- Job: the chassis of a small six-legged robot. It carries six hip servos, shafts up, and the user's controller and battery (100 g, various makes).
- Datum: middle of the part; x across, y along.
- Servo cases, 22.8 (along x) x 12.2 mm, are centred at x = ±17.7, y = 0 and ±64.2. They come up from below.
- Their tabs, 2.5 mm thick, bear on the underside. Each has a 2 mm hole, 13.9 mm either side of the case centre along x. Rotating horns start 8.5 mm above the tabs.
- Legs turn about x = ±12.4 at each station. At this part's level they reach 7.5 mm rearward and 8.5 mm forward from 32.5 mm outward; from 38 mm they reach 10 mm rearward and 25.5 mm forward. Middle legs need 30° forward and 45° rearward.
- Battery wires must pass through.
- Lengthwise bending at the middle: 130 N mm.
- Indoors, dry; 2,000 a year.

All six servos mount on one level face, so a flat plate does the job: 3 mm acrylic, laser-cut, with no tooling to pay for.

- **Servos:** windows of 23.2 x 13 mm give the cases 0.2 and 0.4 mm of play a side. Holes of 2.2 mm sit over the tab holes.
- **Outline:** 133 x 69.5 mm. The four end windows are open, because the tab screws hold the servos without a closed frame.
- **Leg swing:** with straight edges a leg would touch at about 27° forward and 35° rearward. Four recesses, 29 mm long and 7.75 mm deep, lie midway between stations and clear both angles asked.
- **Strength:** across the middle windows and screw holes 14.3 mm of width is left, or 21.5 mm³. 130 N mm gives 6 MPa, low for acrylic.
- **User's parts:** two slots of 24.5 x 11 mm pass wires, and twelve 4 mm holes on several spacings take different boards.

The model, in CadQuery:

```python
"""Body plate."""

import cadquery as cq

CASE_X = -5.3  # middle of the case, from the output axis
TAB_PITCH = 27.8
SHEET = 3
CORNER_R = 0.5
WINDOW_L, WINDOW_W = 23.2, 13  # the SG90 case, with play
TAB_SCREW_HOLE = 2.2  # the least that the laser cuts in this sheet
BODY_L, BODY_W = 133, 69.5
HIP_X, STATION = 12.4, 64.2
RECESS_L, RECESS_Y, WAIST_W = 29, 32, 54
SLOT_L, SLOT_W, SLOT_Y, SLOT_R = 24.5, 11, 37, 1
SPARE_HOLE, SPARE_GRID, SPARE_Y, SPARE_CORNERS = 4, (28, 24), 26, (46, 108)

servo_pitch = 2 * (HIP_X - CASE_X)
recess_depth = (BODY_W - WAIST_W) / 2

slots = (
    cq.Workplane("XY")
    .pushPoints([(0, -SLOT_Y), (0, SLOT_Y)])
    .rect(SLOT_W, SLOT_L)
    .extrude(SHEET)
    .edges("|Z")
    .fillet(SLOT_R)
)
tab_holes = [
    (x + dx, y)
    for x in (-servo_pitch / 2, servo_pitch / 2)
    for dx in (-TAB_PITCH / 2, TAB_PITCH / 2)
    for y in (-STATION, 0, STATION)
]
spare_holes = [
    (x, y + dy)
    for x in (-SPARE_GRID[0] / 2, SPARE_GRID[0] / 2)
    for y in (-SPARE_Y, SPARE_Y)
    for dy in (-SPARE_GRID[1] / 2, SPARE_GRID[1] / 2)
]

plate = (
    cq.Workplane("XY")
    .rect(BODY_W, BODY_L)
    .extrude(SHEET)
    .rarray(BODY_W, 2 * RECESS_Y, 2, 2)
    .rect(2 * recess_depth, RECESS_L)
    .cutThruAll()
    .rarray(servo_pitch, STATION, 2, 3)  # windows; the four at the ends are open
    .rect(WINDOW_L, WINDOW_W)
    .cutThruAll()
    .edges("|Z")
    .fillet(CORNER_R)
    .cut(slots)
    .pushPoints(tab_holes)
    .circle(TAB_SCREW_HOLE / 2)
    .cutThruAll()
    .pushPoints(spare_holes)  # for the buyer's controller and battery
    .circle(SPARE_HOLE / 2)
    .cutThruAll()
    .rarray(*SPARE_CORNERS, 2, 2)
    .circle(SPARE_HOLE / 2)
    .cutThruAll()
)

result = plate
```
